Fingertips turn this knob about seven times to fasten a video plug, with no tool. It sits on the last 8 mm of a knurled steel shank, 3.8 mm in diameter; a second shank runs parallel, 25.0 mm away, and a cable tail 14.5 mm in diameter lies midway between the two, so anything over 10.5 mm across would rub. Holding the plug against a 40 N pull takes about 23 N·mm of torque on the 2.85 mm thread. With two on each product, that makes 20,000 a year, for indoor use.

TPE moulded directly on the shank fills the knurl, so it needs no glue or set screw. Over 8 mm of a 3.8 mm shank, 23 N·mm gives a shear of only 0.13 MPa at the joint.

The knob is 12 mm long, which leaves 4 mm of solid material beyond the shank's end to cover the steel. It is about 7.4 mm across at the plug end and 7.0 mm at the outer end; that taper of 1° a side lets it leave the mould lengthwise. At this diameter two fingers need about 3 N each, and 1.5 mm stays free beside the cable tail.

Twenty-four flutes, 0.25 mm deep, run along the pull and so need no side action. An arc of 1 mm radius eases the outer edge for the fingertips; it takes about 0.7 mm off the end face and 0.3 mm off the side, where a blunt corner stays in the soft TPE.

CAD program (CadQuery, mm):

```python
"""Thumbscrew knob. Moulded on the thumbscrew's knurled end."""

import math

import cadquery as cq

PLAY = 0.1
FIT = 0.2
BLEND = 0.5
SHANK_D = 3.8
KNURL_L = 8
KNOB_L = 12
KNOB_D = 7.2
FLUTES = 24
FLUTE_DEEP = 0.25


def outline(z, r):
    def point(k, side):
        radius = r - abs(side) * FLUTE_DEEP
        angle = math.radians((k + side / 2) * 360 / FLUTES)
        return radius * math.cos(angle), radius * math.sin(angle)

    wire = cq.Workplane("XY", origin=(0, 0, z)).moveTo(*point(0, -1))
    for k in range(FLUTES):
        wire = wire.threePointArc(point(k, 0), point(k, 1))
    return wire.close().val()


sections = [
    outline(z, r)
    for z, r in ((0, KNOB_D / 2 + PLAY), (KNOB_L, KNOB_D / 2 - PLAY))
]
knob = cq.Workplane(obj=cq.Solid.makeLoft(sections, True))

blank = (
    cq.Workplane("XY")
    .circle(KNOB_D / 2 + FIT)
    .extrude(KNOB_L, both=True)
    .edges(">Z")
    .fillet(2 * BLEND)
)
shank = cq.Workplane("XY").circle(SHANK_D / 2).extrude(KNURL_L, both=True)

result = knob.intersect(blank).cut(shank)
```
